Each slide of the machine is pulled by an endless toothed belt, and this part grips the belt's toothed side. The belt is HTD 8M, 20 mm wide: pitch 8, teeth 3.2 deep and 5.2 wide at the root. On the belt's smooth back lie a 2 mm steel blade and a backing plate with four M4 threads. Measured from the middle of the grip, these are at ±12 along the belt and ±15 across it.

The worst pull is 484 N, in either direction, and it reverses at every stroke. The grip must not creep, because the slide's position loop feels it. The part travels inside the belt's loop, where the returning strand leaves about 46 mm. Fitters must be able to place it anywhere along the belt without cutting the belt. Three machine axes use it, 180 pieces a year.

Friction alone could creep under a reversing pull if the screws' pressure fades, so the clamp also meshes with the belt, to catch it. Five grooves at 8 mm pitch share 484 N, about 97 N a tooth. The teeth narrow from 5.2 mm at the root to 2.4 at the tip, so a straight groove bears on them only near the root, and the shear there is what counts. Over 20 x 5.2 mm it is 0.9 MPa, which the belt's teeth bear easily.

The grooves are 5.4 wide and 3.4 deep, 0.2 more than the tooth each way, so the face between them presses on the belt before the teeth bottom. Within the 0.2 mm of play along the belt, only that pressure holds it: with a friction of 0.2 on both sides of the belt, 484 N takes a pressure of 1210 N, about 300 N a screw, which an M4 gives easily. Tightened to 0.5 Nm, each screw gives about 600 N, so half of it may fade as the belt settles. Should more fade, the teeth stop the belt in the clamp after 0.2 mm, but the clamp and the blade can also shift on the screws, by 0.5 mm in the 4.5 mm holes of each: 1.2 mm in all. They are straight pockets with round ends, cut by an end mill. No tooth-shaped cutter is needed.

The block is 40 long, for five teeth, and 38 wide, so that the M4 screws pass beside the belt. At 7 mm thick it keeps 3.6 mm under the grooves and takes little of the 46 mm inside the loop.

It is milled from 6061 flat bar.

The part in build123d (millimetres):

```python
"""Belt clamp."""

from collections import defaultdict, namedtuple
from build123d import *

Form = namedtuple("Form", "name pitch width back land depth root tip")
HTD8 = Form("HTD 8M", 8, 20, 1.9, 0.69, 3.2, 5.2, 2.4)
CLAMP_L = 40
CLAMP_W = 38
CLAMP_T = 7
CLAMP_PITCH = (24, 30)
CLAMP_GROOVE_W = 5.4
X = Vector(1, 0, 0)
Y = Vector(0, 1, 0)
HIGH = (Align.CENTER, Align.CENTER, Align.MAX)
CLEAR = {3: 3.4, 4: 4.5, 5: 5.5, 6: 6.6, 8: 9, 12: 13.5}
Bore = namedtuple("Bore", "place kind d depth pitch through")


def mid(pair):
    return (pair[0] + pair[1]) / 2


def span(pair):
    return pair[1] - pair[0]


def spot(at, out, x=None):
    """A place whose z points out of the work."""
    return Location(Plane(origin=at, x_dir=x, z_dir=out))


def spots(out, *points):
    return [spot(p, out) for p in points]


def raised(places, by):
    return [p * Pos(0, 0, by) for p in places]


def drilled(places, d, depth, through=True):
    return [Bore(p, "drill", d, depth, 0, through) for p in places]


def pilot(hole):
    """Diameter and depth of the drilled hole under a thread or a reamed seat."""
    if hole.kind == "tap":
        return round(hole.d - hole.pitch, 2), hole.depth + (0 if hole.through else 3 * hole.pitch)
    return round(hole.d - 0.2, 1), hole.depth


def cut(holes):
    """Takes the holes out of the part being built."""
    sizes = defaultdict(list)
    for hole in holes:
        sizes[hole.d, hole.depth].append(hole.place)
        if hole.kind == "tap" and not hole.through:
            sizes[pilot(hole)].append(hole.place)
    for (d, depth), places in sizes.items():
        with Locations(*raised(places, 0.1)):
            Cylinder(d / 2, depth + 0.1, align=HIGH, mode=Mode.SUBTRACT)


def block(xs, ys, zs, mode=Mode.ADD):
    with Locations((mid(xs), mid(ys), mid(zs))):
        Box(abs(span(xs)), abs(span(ys)), abs(span(zs)), mode=mode)


ALONG_Y = Plane(origin=(0, 0, 0), x_dir=X, z_dir=-Y)
CLAMP_SCREWS = spots(-Y, *[(a * CLAMP_PITCH[0] / 2, -HTD8.land - CLAMP_T, b * CLAMP_PITCH[1] / 2) for a in (-1, 1) for b in (-1, 1)])
CLAMP_HOLES = drilled(CLAMP_SCREWS, CLEAR[4], CLAMP_T)
CLAMP_GROOVES, CLAMP_GROOVE_DEEP = [HTD8.pitch * k for k in range(-2, 3)], HTD8.depth + 0.2

with BuildPart() as part:
    block((-CLAMP_L / 2, CLAMP_L / 2), (-HTD8.land - CLAMP_T, -HTD8.land), (-CLAMP_W / 2, CLAMP_W / 2))
    with BuildSketch(ALONG_Y.offset(HTD8.land)):
        with Locations(*[(x, 0) for x in CLAMP_GROOVES]):
            SlotCenterToCenter(HTD8.width, CLAMP_GROOVE_W, rotation=90)
    extrude(amount=CLAMP_GROOVE_DEEP, mode=Mode.SUBTRACT)
    cut(CLAMP_HOLES)

result = part.part
```
